Two driven wheels pull a light robot mop over damp tiles and wood, and grip decides whether it moves at all.
- Rim: ABS, 26 mm across. A ridge runs round it at the middle of the tyre's width, 1 mm high and 2.4 mm wide, with six equally spaced notches 3 mm wide.
- Rolling diameter fitted: 32 to 33 mm.
- Room: 17 mm in radius, and 6 mm to each side of the middle.
- Load 3 N; torque up to 140 mN m, in both directions.
- It must be pushed on by hand, without glue, and stay in place.
- 200,000 a year.

Natural rubber grips damp floors well and stretches far enough to pass over the ridge, so I press the tyre as one ring from a weighed charge. The same stretch lets the moulding come off the core in spite of its inner groove.

The bore is moulded at 25.2 mm, 3% under the rim, which holds it tight without glue. This stretch brings the moulded 32 mm to about 32.6 mm when fitted. The width is 10 mm, 1 mm short of the room on each side.

A groove in the bore takes the rim's ridge. Six keys, 2.9 mm wide, are left standing across the groove and fill the notches. At 140 mN m each key carries about 1.7 N, so the drive doesn't rely on the stretch.

Thirty cross grooves, 0.8 mm deep and 1.3 mm wide, give water somewhere to go. Above the ridge 1.2 mm of rubber remains under them.

The model, in CadQuery:

```python
"""Tyre. Its origin is the centre of one side face, 5 mm from the middle of its width.
Its bore is drawn as moulded, 3% under the rim that it is stretched on; fitting adds about 0.3 to its outer radius."""

import cadquery as cq

WHEEL_D = 32
TYRE_WIDE = 10
RIM_D = 26
TREAD_RIBS = 30
SPOKES = 6
RIDGE_OUT, RIDGE_WIDE, TYRE_KEY, TYRE_STRETCH = 1, 2.4, 3, 0.8

tread_gaps = (
    cq.Workplane("XY")
    .polarArray(WHEEL_D / 2, 180 / TREAD_RIBS, 360, TREAD_RIBS)
    .rect(1.6, 1.3)
    .extrude(TYRE_WIDE)
)

middle = cq.Workplane("XY").workplane(offset=TYRE_WIDE / 2)
keys = (
    middle.polarArray(RIM_D / 2, 0, 360, SPOKES)
    .rect(3 * RIDGE_OUT, TYRE_KEY - 0.1)
    .extrude(RIDGE_WIDE / 2, both=True)
)
groove = middle.circle(RIM_D / 2 + RIDGE_OUT).extrude(RIDGE_WIDE / 2, both=True).cut(keys)

tyre = (
    cq.Workplane("XY")
    .circle(WHEEL_D / 2)
    .circle((RIM_D - TYRE_STRETCH) / 2)
    .extrude(TYRE_WIDE)
    .cut(tread_gaps)
    .cut(groove)
)

result = tyre
```
